This block carries one finger of a prosthetic hand and leads its cord. Datum: the knuckle's axis; X to the fingertip, Y to the gripping side (mm).

- Two steel plates, 1.5 thick and 3 apart, reach back at 170°, 10 high and 21.8 long. They are held by 2.5 mm pins, 8 long, at (-15.3, 5.3) and (-19.6, 0.8). A 6 mm spacer sits between them at (-9, 6.2). Each plate also has a horn, up to y 11 and back to x -11.8.
- The finger's barrel, 22 across, turns in front.
- The cord's liner, 2 mm outside, runs straight back from x -11.6 at y 9.7. On index and middle finger a fine wire, 0.5 thick, comes in from behind at y 7.2, z 1.25, and is spot-welded to a plate's inner face at x -17.8.
- The hand's back has a pocket 9.2 wide from x -23.1, floor y -4.6, and under it a slot 7.2 wide from x -27.3, floor y -8.6.
- The palm closes over it with a rib from x -18.25 to -15.75, down to y 11.85.

Load: 20 N across the finger, 70 ahead of the axis. Wet use; 1,200 a year.

The pins decide whether plastic will do. The load acts 87 mm from them, so 20 N makes 1.74 N m. The pins are 6.2 mm apart and see 281 N each, plus 10 N direct. Some 4.7 mm of each 2.5 mm pin bears in the block, which gives 25 MPa. The front pin has at least 3.9 mm beside the wire's groove, which gives 30 MPa at most. Printed PA12 has about 1.6 times that.

Powder printing makes the two deep, slanting plate slots, the hood over the cord and the pin holes in one go. The pin holes and the liner's bore are reamed afterwards.

The body is 9 mm wide and slides into its pocket from the front. A keel 7 mm wide and 4 mm deep hooks into the slot below, so the finger can't lift the block out. A 3 mm notch on top takes the palm's rib, which stops it sliding forward again. No screw is needed.

The front is hollowed to 23.2 mm, which clears the barrel by 0.6 mm. The liner's bore is 0.03 mm tight and holds it.

The plates enter their slots from the front, and the wire stands 0.5 mm off its plate where the slot alone leaves 0.05 mm: its weld couldn't get in. So that slot's inner wall has a groove 1.2 mm wide and 0.8 mm deep, along the plate's slant from the hood to the wire's hole. It leaves 0.35 mm under the wire. It grazes the front pin's hole, and takes at most 0.8 mm of that pin's bearing.

CAD program (OpenSCAD, mm):

```openscad
// Knuckle guide. The white block that holds a finger's two plates and leads its cord. It slides into the hand's back, and the palm locks it.

$fn = 96;
eps = 0.01;

FIT = 0.1;  // a side, round what is pushed into a printed pocket
TIGHT = 0.03;
LEAD_IN = 0.4;
BARREL = 11;
PLATE_T = 1.5;
PLATE_GAP = 3;
FRAME_HALF = PLATE_GAP / 2 + PLATE_T;
TAIL_ANGLE = 170;
TAIL_HALF = 5;
TAIL_SHORT = 19.5;
TAIL_PINS = [[16, -2.6], [19.4, 2.6]];
TAIL_EYE = TAIL_HALF - TAIL_PINS[1][1];
TAIL_LONG = TAIL_PINS[1][0] + TAIL_EYE;
CORD_PIN = [-9, 6.2];
SPACER = 6;  // on the cord pin: the knuckle plates are pressed home against it, and the cord runs over it
TAIL_PIN = 2.5;
BLOCK = [-23, -7.6, -4.5, 13.2, 9];  // knuckle guide: x from, x to, y from, y to, width
BLOCK_ROUND = 0.5;  // round the front face
BLOCK_KEEL = [-27, -11, 7, 4];  // hooks under a ledge in the hand's back: x from, x to, width, depth
BLOCK_NOTCH = [-18.5, -15.5, 11.6];  // for the palm's rib: x from, x to, floor
SLEEVE_Y = 9.7;
SLEEVE_TO = -11.6;
SLEEVE = 2;  // a cord's liner: outside
TOUCH_WIRE = [-17.8, 7.2, 1.25];  // where the fine wire ends on a knuckle plate

// Its Z is the part's X, toward the fingertip
module along() {
    rotate([90, 0, 90]) children();
}

module tail() {
    rotate([0, 0, TAIL_ANGLE]) children();
}

// A cylinder along the Z of a frame.
module rod(d, start, end) {
    translate([0, 0, start]) cylinder(d = d, h = end - start);
}

// An outline in XY, extruded between two heights of a frame.
module slab(start, end) {
    translate([0, 0, start]) linear_extrude(height = end - start) children();
}

module oblong(x0, x1, y0, y1) {
    translate([x0, y0]) square([x1 - x0, y1 - y0]);
}

// A round post with its top edge filleted.
module post(r, h, fillet) {
    rotate_extrude()
        polygon(concat(
            [[0, 0], [r, 0]],
            [for (a = [0 : 5 : 90]) [r - fillet + fillet * cos(a), h - fillet + fillet * sin(a)]],
            [[0, h]]
        ));
}

// The room for a knuckle plate's tail and horn, in the tail's frame.
module plate_pocket() {
    half = TAIL_HALF + FIT;
    end = TAIL_LONG + FIT;
    polygon([
        [0, -9.9], [13.2, -9.5], [13.2, -half - 0.6], [13.8, -half], [TAIL_SHORT + 0.2, -half],
        [end, 1], [end, half - 1], [end - 1, half], [0, half]
    ]);
}

module block_body() {
    half = BLOCK[4] / 2;
    long = BLOCK[1] - BLOCK[0];
    translate([BLOCK[0], 0, 0]) along() hull()
        for (side = [-1, 1]) {
            translate([BLOCK[2] + 0.6, side * (half - 0.6), 0]) post(0.6, long, BLOCK_ROUND);
            translate([BLOCK[3] - 2.4, side * (half - 2.4), 0]) post(2.4, long, BLOCK_ROUND);
        }
}

module block_keel() {
    x0 = BLOCK_KEEL[0];
    front = BLOCK_KEEL[1];
    half = BLOCK_KEEL[2] / 2;
    top = BLOCK[2];
    bottom = top - BLOCK_KEEL[3];
    hull() {
        slab(-half, half) oblong(x0 + LEAD_IN, front, bottom, top);
        slab(-half + LEAD_IN, half - LEAD_IN) oblong(x0, front, bottom + LEAD_IN, top - LEAD_IN);
    }
    // root inside the body
    slab(-half, half) oblong(BLOCK[0], front, bottom, top + 0.5);
}

module block_notch() {
    slab(-6, 6) oblong(BLOCK_NOTCH[0], BLOCK_NOTCH[1], BLOCK_NOTCH[2], BLOCK_NOTCH[2] + 4);
}

// TOUCH_WIRE in the tail's frame
weld = [
    TOUCH_WIRE[0] * cos(TAIL_ANGLE) + TOUCH_WIRE[1] * sin(TAIL_ANGLE),
    TOUCH_WIRE[1] * cos(TAIL_ANGLE) - TOUCH_WIRE[0] * sin(TAIL_ANGLE),
    TOUCH_WIRE[2]
];

difference() {
    union() {
        block_body();
        block_keel();
    }
    block_notch();
    rod(2 * BARREL + 1.2, -6, 6, $fn = 192);
    for (side = [0, 1])
        mirror([0, 0, side]) tail()
            slab(PLATE_GAP / 2 - FIT / 2, FRAME_HALF + FIT) plate_pocket();
    // the hood over the cord
    slab(-FRAME_HALF - FIT, FRAME_HALF + FIT) oblong(SLEEVE_TO + 0.4, 0, 0, 11.4);
    translate(CORD_PIN) rod(SPACER + 6 * FIT, -FRAME_HALF - FIT, FRAME_HALF + FIT);
    translate([0, SLEEVE_Y, 0]) along() rod(SLEEVE - TIGHT, BLOCK[0] - eps, SLEEVE_TO + 1);
    tail() for (p = TAIL_PINS) translate(p) rod(TAIL_PIN, -6, 6);
    translate(TOUCH_WIRE) along() rod(1, -6, 0.2);
    // lets the welded wire in with its plate
    tail() slab(weld[2] - 0.6, PLATE_GAP / 2) oblong(0, weld[0], weld[1] - 0.6, weld[1] + 0.6);
}
```
